Under the deck of a food delivery robot, a controller board hangs face down below two motor driver boards. This part carries it. Datum: centre of the controller board.

- Above: four spacers with M3 threads at x = ±60, y = ±42.
- Below: the controller board, 150 x 100 mm, with 3.2 mm holes at (±69, ±44), (0, -44) and (0, 30). Its soldered back faces this part and needs about 8 mm of air.
- The driver boards' plugs hang down on both sides from x = ±82 outward, and must be pulled off from below.
- Soup may drip through the deck above; keep it off the controller.
- Load: the board, and a hand pulling its plugs, about 40 N.
- The controller must come off without loosening the driver boards.
- 300 a year.

The spacers and the board's holes don't line up: 60 and 42 against 69 and 44. Something has to join the two patterns, and a full plate also makes a roof against drips. At 156 x 104 mm it stands out 3 mm and 2 mm past the board on each side, and still leaves 4 mm to the drivers' plugs.

It is a flat laser-cut blank with no bends, deburred by tumbling. Aluminium won't rust if soup reaches it, so it needs no coat.

Six 4.2 mm holes take pressed-in M3 standoffs, 10 mm long. They must be blind ones, closed at the plate: threaded right through, each would let soup creep from the plate's top down to the board. They keep the soldered back clear of the metal, and let the controller come off with six screws from below while the plate and drivers stay put. The 1.9 mm gauge gives the standoffs a firm grip when a plug is pulled. The two standoffs at mid-width support the board between its corners.

The model, in OpenSCAD:

```openscad
// Controller plate. It hangs on four spacers below the driver boards, and roofs the controller.
// x and y are measured from the controller board's centre; z = 0 is a face of the plate.

$fn = 96;

PLATE_T = 1.9;
CLEAR_3 = 3.4;
STANDOFF_D_3 = 4.2;
DRIVER_X = 92;
DRIVER_PITCH = [64, 84];
CONTROLLER_PLATE = [156, 104];
CORNER_R = 6;
CONTROLLER_HOLES = [[-69, -44], [69, -44], [-69, 44], [69, 44], [0, -44], [0, 30]];
BOTH = [-1, 1];

HANGER_XY = [for (i = BOTH, j = BOTH) [i * (DRIVER_X - DRIVER_PITCH[0] / 2), j * DRIVER_PITCH[1] / 2]];

module rounded_rectangle(size, r) {
    offset(r = r)
        square([size[0] - 2 * r, size[1] - 2 * r], center = true);
}

module holes(points, d) {
    for (p = points)
        translate(p)
            circle(d = d);
}

module plate() {
    linear_extrude(height = PLATE_T)
        difference() {
            rounded_rectangle(CONTROLLER_PLATE, CORNER_R);
            holes(HANGER_XY, CLEAR_3);
            holes(CONTROLLER_HOLES, STANDOFF_D_3);
        }
}

plate();
```
